Inside a robot joint this wall keeps the reducer's grease out of the motor, and it holds a 50 x 62 x 7 mm lip seal that runs on the rotor shaft's 50 mm collar at about 2,000 rpm. Taking the reducer's rear face as zero, the aluminium housing has a 96 mm bore from there to 8.5 mm, where a step begins, and the motor's windings start at 9 mm. Nothing but the seal's press fit and slight grease pressure loads it, it goes in from the reducer's end and stays for life, and the yearly need is 8,000.

The plate has to bridge from a 96 mm bore to a 62 mm seal within 8.5 mm of length. It is turned from 6061 aluminium, the housing's own kind of metal, so the joint between them doesn't open with heat.

The seal needs its full 7 mm of seat, but the rest doesn't. So there is a hub 68 mm across and 8.2 mm long, with a 3 mm wall round the seal, and outside it a disc only 3.5 mm thick.

The hub starts 0.3 mm behind the reducer's face. A lip 1.2 mm thick stops the seal at the motor's end, and its 52 mm opening clears the collar by 1 mm all round.

The rim is 95.96 mm across, a sliding fit that centres the seal and leaves a film for adhesive. The bond closes the grease's way round the outside and saves screws.

CAD program (CadQuery, mm):

```python
"""Large seal plate. The reducer's rear face, the brief's zero, lies at z = 56 here, and z rises toward the motor."""

import cadquery as cq

SLIP = 0.02

# Heights run from the middle of the output seam toward the cap.
flange = 12
gear_length = 44
stator_r = 47
seal = (50, 62, 7)

collar_r, seal_r, seal_w = seal[0] / 2, seal[1] / 2, seal[2]
shoulder = flange + gear_length
seal_face, stator = shoulder + 0.3, shoulder + seal_w + 2

front, back, outer, hub = seal_face, stator - 0.5, stator_r + 1 - SLIP, seal_r + 3

seal_plate_outline = [
    (seal_r, front),
    (hub, front),
    (hub, back - 3.5),
    (outer, back - 3.5),
    (outer, back),
    (collar_r + 1, back),
    (collar_r + 1, front + seal_w),
    (seal_r, front + seal_w),
]

result = (
    cq.Workplane("XZ")
    .polyline(seal_plate_outline)
    .close()
    .revolve(360, (0, 0, 0), (0, 1, 0))
    .faces("<Z")
    .edges()
    .chamfer(0.4)
    .faces(">Z")
    .edges(cq.selectors.RadiusNthSelector(-1))
    .chamfer(0.4)
)
```
